An upper eyelid in our animatronic kit is moved by a servo that sits behind it. Design the link between the two. One shape serves both eyes, so 600 are needed a year.

The link's two pins are 39.1 mm apart. The front one is a 2 mm screw locked in the lid; the rear one is a 1.7 mm screw locked in the servo's horn. Lid and horn offer their faces in one plane, and 3.0 mm is free between that plane and the screw heads.

Mind the lid itself. When it is shut, a corner of its rear rim lies 2.9 mm behind the front pin and 2.3 mm below the line of the pins, in the link's own plane.

The horn is 16 mm long and stands at most 27° off square to the line of the pins. The servo stalls at 0.18 N m, in either direction. Indoor use.

At stall the link carries up to 0.18 / (0.016 × cos 27°) = 12.6 N, push or pull. A flat bar of 5 × 2.6 mm is ample for that and leaves 0.2 mm free on each face.

Straight, it would not clear the lid: half its width is 2.5 mm, and the rim's corner is only 2.3 mm below the pin line. So the link first climbs from the lid's pin to a knee 6 mm back and 5.5 mm up, then runs straight to the horn. This leaves about 1 mm at the corner.

The knee adds bending of 12.6 × 5.5 = 69 N mm. On this section that is 6.4 MPa, or under 8 MPa with the direct stress. PLA takes it when the layers run along the load, so the link is filament printed flat and solid.

The holes are 2.3 mm at the lid and 2 mm at the horn, each 0.3 mm over its screw, so that the link turns freely. The lid's end is slightly wider, 5.6 mm, round the larger hole.

The model, in build123d:

```python
"""Upper link."""

import math
from build123d import *

EYE_Z = 60
UPPER_OPEN = 21
UPPER_HORN = 17
ST2_FREE = 2.3
ST17_FREE = 2
HORN_HOLES = (6, 8, 10, 12, 14, 16)
HORN_LEVER = HORN_HOLES[-1]
ROW_Y = (42.2, 55.2)
SHAFT_Z = 63.6
RIM_W = 4
LUG_PIN = (RIM_W / 2, 17)
LINK_T = 2.6
LINK_W = 5
UPPER_KNEE = (6, 5.5)


def swung(y, z, angle):
    """The point (y, z) turned about the x axis, its top toward the rear."""
    a = math.radians(angle)
    return Vector(0, y * math.cos(a) + z * math.sin(a), z * math.cos(a) - y * math.sin(a))


EYE_AXIS = Vector(0, 0, EYE_Z)
UPPER_PINS = EYE_AXIS + swung(*LUG_PIN, UPPER_OPEN), Vector(0, ROW_Y[0], SHAFT_Z) + swung(0, HORN_LEVER, UPPER_HORN)


def span(pins):
    return (pins[1] - pins[0]).length


length = span(UPPER_PINS)
knee = UPPER_KNEE

with BuildPart() as link:
    with BuildSketch():
        for end in ((0, 0), (length, 0)):
            SlotCenterPoint(((end[0] + knee[0]) / 2, knee[1] / 2), end, LINK_W)
        Circle(LINK_W / 2 + 0.3)
        Circle(ST2_FREE / 2, mode=Mode.SUBTRACT)
        with Locations((length, 0)):
            Circle(ST17_FREE / 2, mode=Mode.SUBTRACT)
    extrude(amount=LINK_T)

result = link.part
```
